- Job: beat and sweep dirt from the floor into a robot's suction opening, on the right half of the roller.
- Datum: roller axis; z 0 at the roller's middle, z 68 at its outer end.
- Core: aluminium tube of 16 mm outside diameter; this part is glued on over 68 mm.
- Floor: 18 mm below the axis at work.
- Hood: inner radius 20.5 over the roller.
- Turns at about 1,200 rpm, clockwise as seen from the outer end.
- Dirt must move toward z 0, where a second set of blades begins.
- Drive torque 0.045 N m, 0.12 N m at peak.
- Hard floors must not be scratched. Grit, hair, crumbs.

Blades that press on the floor 1,200 times a minute must bend and recover without scratching, so they are natural rubber. Sleeve and blades are moulded in one piece, which leaves no joint at the blades' roots.

The tips run at radius 19: 1 mm into the floor, and 1.5 mm clear of the hood. Each of the six blades tapers from 2.4 mm at the root to 1.2 mm at the tip, so the bending spreads along its height.

Straight blades would throw dirt only backwards. These twist by 36° over the length, with the outer end leading, so that each blade touches the floor first outside and then sweeps inwards. At the tip this makes a slope of about 10°.

The sleeve is 19 mm outside with a bore of 16.04 mm, which slips over the tube and leaves a thin film for the glue.

CAD program (CadQuery, mm):

```python
"""Right vanes. The two halves form a V whose outer ends lead, and sweep the dirt to the middle."""

import math
import cadquery as cq


def polar(r, angle):
    return (r * math.cos(math.radians(angle)), r * math.sin(math.radians(angle)))


ROLLER_R = 19
ROLLER_X = 68
TUBE_D = 16
VANE_TWIST = 36

twist = -VANE_TWIST

blade = (
    cq.Workplane("XY")
    .polyline([(8.6, -2.2), polar(ROLLER_R, 5), polar(ROLLER_R, 8.6), (8.6, 0.2)])
    .close()
    .twistExtrude(ROLLER_X, twist)
)

vanes = cq.Workplane("XY").circle((TUBE_D + 3) / 2).circle((TUBE_D + 0.04) / 2).extrude(ROLLER_X)
for i in range(6):
    vanes = vanes.union(blade.rotate((0, 0, 0), (0, 0, 1), i * 60))

result = vanes
```
